An operator looks through a round window, 22 across, to see whether a switch is in service. The coloured flag behind it turns with a disc on the switch's shaft, and must fill the window completely.

From the shaft's axis, along the flag: the window's centre is 64.5 out. The disc's front face is the height datum. It has two M4 threads 32 out, 6 either side of the flag's centre line. A handle hub of radius 24 turns in the middle. A flag on the neighbouring shaft sweeps over our disc as far in as 43 from our axis, up to a height of 14.0, and has to pass beneath ours. That shaft is 119 away, and only one of the two can turn at a time: while the neighbour turns, our flag rests 4.5 degrees off the line between them. A shutter slides at a height of 21.7. Over one of the two discs the end of a panel stud, 70 out, reaches down to 19.2, and the flag passes beneath it. There is no load but its own weight. Two per unit: 1,000 a year.

The flag has to start low, at its screws, and end high, above the neighbour's flag. So it is a Z of sheet 1.52 thick with two bends.

The foot runs from 26 to 41, outside the hub, with two 4.5 holes. The riser stands at 41, on its centre line 2 inside the neighbour's sweep. Its corners are 42.9 from the axis, only 0.1 inside, but they are off the line between the shafts when the neighbour turns, and its flag passes the riser at 1.6. The upper leg lies between 15.5 and 17.0 high: 1.5 above the other flag, 4.7 under the shutter and 2.2 under the stud. It reaches to 76 and is 25 wide, where the window ends at 75.5 and is 22 wide. The outer corners are rounded to 11, the window's own radius, so it is still filled.

DC01 bends well to an inside radius of 1.5 and takes paint, which gives the colour. For 1,000 a year it is laser-cut and folded; a press tool isn't needed.

CAD program (FreeCAD, mm):

```python
"""Shaft flag, painted red. One stands on each disc, and fills the window while the switch is in service."""

import FreeCAD as App
import Part
from FreeCAD import Vector

T1 = 1.52
CLEAR = {3: 3.4, 4: 4.5, 5: 5.5, 6: 6.6, 8: 9, 10: 11, 12: 13.5}
WINDOW_D = 22
FLAG_HEEL = 26
FLAG_RISER = 41
FLAG_NOSE = 76
FLAG_HIGH = 15.5
FLAG_WIDE = 25
FLAG_BEND = 1.5
FLAG_SCREWS = [Vector(32, y, 0) for y in (-6, 6)]


def edges_at(shape, places):
    """The edges whose centres lie at the places."""
    return [e for e in shape.Edges if any((e.CenterOfMass - p).Length < 1e-4 for p in places)]


def holes(shape, diameter, places):
    """Through holes along z."""
    box = shape.BoundBox
    drills = [Part.makeCylinder(diameter / 2, box.ZLength + 2, Vector(p.x, p.y, box.ZMin - 1)) for p in places]
    return shape.cut(drills)


high = FLAG_HIGH

# Section of the sheet with square bends
section = [
    (FLAG_HEEL, 0),
    (FLAG_RISER, 0),
    (FLAG_RISER, high),
    (FLAG_NOSE, high),
    (FLAG_NOSE, high + T1),
    (FLAG_RISER - T1, high + T1),
    (FLAG_RISER - T1, T1),
    (FLAG_HEEL, T1),
]
points = [Vector(x, -FLAG_WIDE / 2, z) for x, z in section]
flag = Part.Face(Part.makePolygon(points + points[:1])).extrude(Vector(0, FLAG_WIDE, 0))

# Bends, inside and outside
inside = [Vector(FLAG_RISER - T1, 0, T1), Vector(FLAG_RISER, 0, high)]
outside = [Vector(FLAG_RISER, 0, 0), Vector(FLAG_RISER - T1, 0, high + T1)]
flag = flag.makeFillet(FLAG_BEND, edges_at(flag, inside))
flag = flag.makeFillet(FLAG_BEND + T1, edges_at(flag, outside))

# Nose corners
nose = [Vector(FLAG_NOSE, y, high + T1 / 2) for y in (-FLAG_WIDE / 2, FLAG_WIDE / 2)]
flag = flag.makeFillet(WINDOW_D / 2, edges_at(flag, nose))

flag = holes(flag, CLEAR[4], FLAG_SCREWS)

result = flag
Part.show(result)
```
